- Shows the machine's state as a glowing line round the top of its tower, 532 x 232 mm with 30 mm corners.
- Datum: the middle of the tower's plan; z from the bench.
- It rests at z 398 on two covers and two uprights. Their M3 threads are at (±256, -56), (±256, 3), (±256, 64) and (0, ±106).
- A loose steel panel, 525.2 x 225.2 x 1 mm, closes the top, flush at z 403. It lifts off without tools, hides all screws and is held by eight magnets, 8 mm across and 3 mm high.
- The light comes from a side-emitting LED strip, 4 mm high, inside the tower.
- A moving cable chain rises to z 400 within x ±215, y 20 to 49.
- All outside surfaces should take 70% ethanol.
- Quantity: 150 a year.

Light has to travel from a hidden strip to the outer edge, so the piece is clear acrylic. Its rebate, countersinks and blind pockets call for milling from sheet, and the cut edges are then polished to pass light.

- **Frame:** 5 mm thick and 24 mm wide. The 484 x 184 mm opening lets the cable chain rise into it.
- **Rebate:** 1 mm deep, it sinks the panel flush, with 0.4 mm of gap all round. A 3 mm rim stays outside it and is the line that glows.
- **Inner edge:** the rebate leaves it 4 mm high, the height of the LED strip.
- **Screws:** eight countersunk holes lie below the rebate's floor, so the panel covers them and sits flat.
- **Magnets:** pockets of 8.1 mm, 3 mm deep, leave a 1 mm floor and bring the magnets level with the panel's underside.

The ethanol request is missed: acrylic crazes, so the rim is cleaned with soapy water.

By itself, the panel couldn't be lifted off without tools: it lies flush, and a gap of 0.4 mm admits no fingertip. Notches in the frame wouldn't help, as its 5 mm leave at most 4 mm under the panel. Instead, the panel's designer is asked for two pull tabs at its rear edge, at x ±135, between the magnets: polyester film, 20 mm wide and 0.15 mm thick with its adhesive, stuck 20 mm deep under the panel and led up through the gap to stand 15 mm above it. Two reliefs in the rebate's floor, 22 mm wide and 0.2 mm deep, take the film, which would otherwise hold the panel 0.15 mm proud. They run from the rim to the inner edge, which is 3.8 mm high there, so no step stands in the light's way.

The part in FreeCAD (millimetres):

```python
"""Light guide. A frame that is lit from its inner edge; the top panel lies in its rebate, on magnets, and covers its screws.
Its underside is drawn on z = 0, which lies 398 above the bench."""

import FreeCAD as App
import Part
from FreeCAD import Vector

CLEAR = {3: 3.4, 4: 4.5, 5: 5.5}
SUNK_D = 6.72
WIDTH = 532
DEPTH = 232
CORNER_R = 30
COVER_T = 3
BAND_Y = 119
UPRIGHT_T = 20
GUIDE_T, RIM_W, LEDGE_W, TOP_T = 5, 3, 24, 1
CLEAT_W = 14
SIDE_X, MID_Y = WIDTH / 2, DEPTH / 2
FIX_X = SIDE_X - UPRIGHT_T / 2
SIDES = (-1, 1)
SIDE_CLEATS = [(s * FIX_X, y) for y in (60, 180) for s in SIDES]
MID_CLEATS = [(0, MID_Y + s * (MID_Y - COVER_T - CLEAT_W / 2)) for s in SIDES]
TOP_SCREWS = SIDE_CLEATS + MID_CLEATS + [(s * FIX_X, BAND_Y) for s in SIDES]  # under the top panel
MAGNETS, MAGNET_D, MAGNET_H = [(x, y) for x in (-200, -70, 70, 200) for y in (14, DEPTH - 14)], 8, 3
TAB_X, RELIEF_W, RELIEF_DEPTH = 135, 22, 0.2  # room for the film of the panel's pull tabs, at the rear


def drill(points, d, depth, z):
    """Holes down from height z."""
    return [Part.makeCylinder(d / 2, depth, Vector(x, y, z - depth)) for x, y in points]


def countersink(points, z):
    """For ISO 10642 M3."""
    r, sunk_r = CLEAR[3] / 2, SUNK_D / 2
    sunk_z = z - (sunk_r - r)  # 90 degree head
    return [
        Part.makeCylinder(r, sunk_z, Vector(x, y, 0)).fuse(
            Part.makeCone(r, sunk_r, z - sunk_z, Vector(x, y, sunk_z))
        )
        for x, y in points
    ]


def footprint(inset, height, z=0):
    """The tower's plan, about its middle, as a block from height z."""
    width, depth = WIDTH - 2 * inset, DEPTH - 2 * inset
    block = Part.makeBox(width, depth, height, Vector(-width / 2, -depth / 2, z))
    corners = [e for e in block.Edges if e.BoundBox.ZLength > height / 2]
    return block.makeFillet(max(CORNER_R - inset, 12), corners)


def centred(points):
    return [(x, y - MID_Y) for x, y in points]


guide = footprint(0, GUIDE_T).cut(footprint(LEDGE_W, GUIDE_T))
guide = guide.cut(footprint(RIM_W, TOP_T, GUIDE_T - TOP_T))
guide = guide.cut(countersink(centred(TOP_SCREWS), GUIDE_T - TOP_T))
guide = guide.cut(drill(centred(MAGNETS), MAGNET_D + 0.1, MAGNET_H, GUIDE_T - TOP_T))
relief_y, relief_z = MID_Y - RIM_W - LEDGE_W, GUIDE_T - TOP_T - RELIEF_DEPTH  # from inside the opening to the rim
guide = guide.cut([
    Part.makeBox(RELIEF_W, LEDGE_W, RELIEF_DEPTH, Vector(s * TAB_X - RELIEF_W / 2, relief_y, relief_z))
    for s in SIDES
])

result = guide.removeSplitter()
Part.show(result)
```
